Background: each slot of a motor's stator needs insulation between its coil and the iron. Radii are from the motor's axis.

- The slot runs from radius 23.5 mm, where it is 4.4 mm wide, to a flat bottom at 34.5 mm, where it is 8.3 mm wide with 1 mm corners. The iron is 72 mm long with sharp edges at both ends.
- The coil goes in from the narrow side after this piece. A separate cap closes that side later.
- The slot must still hold 56 wires of 0.71 mm.
- The drive works at 325 V; the winding is tested at 1,500 V to the iron.
- Thermal class F, and varnish over everything.
- 18 slots a motor, 72,000 pieces a year.

The lining takes room from copper, so it should be thin, yet stiff enough to stand in the slot while wires are pushed past it. I choose 0.25 mm DMD, a class F laminate of PET film between two polyester fleeces. At the 1,500 V test it sees 6 kV/mm, which such a laminate stands easily. It takes about 7 of the slot's 70 mm².

The piece is a channel that follows both flanks and the bottom, with 0.05 mm of play that the varnish fills. It stays open toward the bore for the coil, and its legs run right up to the slot's narrow end, so no wire can touch a tooth's flank.

It is 78 mm long, 3 mm past the iron at each end. There it keeps the wires off the sharp edges as they bend away, and lengthens the path along the surface. Each end is folded back outward into a hem 2.8 mm wide, which catches on the iron's end face, so that the piece can't slide along the slot while the coil goes in. The program leaves these hems out, but the piece must have them.

The blank is a plain rectangle, 83.6 mm long with its hems, cut on a steel-rule die, hemmed, and then creased over a hot former.

CAD program (CadQuery, mm):

```python
"""Slot liner. Creased film that lines the slot up to the tooth tips; the hems that keep it in the slot aren't drawn"""

import math
import cadquery as cq

SLOTS = 18
SHEET_T = 0.5
SHEETS = 144
STACK_L = SHEETS * SHEET_T
TOOTH_W = 3.8
SLOT_R = 1
SLOT_X0 = 23.5
SLOT_X1 = 34.5
FILM_T, LINER_PLAY, CUFF = 0.25, 0.05, 3  # the laminate's thickness, the play round it, which fills with varnish, and its length past the iron at each end
SLOT_PITCH = 360 / SLOTS


def slot_half(x, inset=0):
    """Half the width of the slot on the x axis, between two parallel-sided teeth."""
    half = math.radians(SLOT_PITCH / 2)
    return x * math.tan(half) - (TOOTH_W / 2 + inset) / math.cos(half)


def slot_outline(start, inset):
    """The slot from x = start to its bottom, that far inside the iron."""
    end = SLOT_X1 - inset
    h0, h1 = slot_half(start, inset), slot_half(end, inset)
    return (
        cq.Sketch()
        .polygon([(start, -h0), (end, -h1), (end, h1), (start, h0), (start, -h0)])
        .vertices(">X")
        .fillet(SLOT_R - inset)
    )


LINER_X, COIL_INSET, LINER_L = SLOT_X0 + LINER_PLAY, LINER_PLAY + FILM_T, STACK_L + 2 * CUFF

bore = cq.Workplane("XY").placeSketch(slot_outline(LINER_X - 1, COIL_INSET)).extrude(LINER_L / 2, both=True)

liner = (
    cq.Workplane("XY")
    .placeSketch(slot_outline(LINER_X, LINER_PLAY))
    .extrude(LINER_L / 2, both=True)
    .cut(bore)
)

result = liner
```
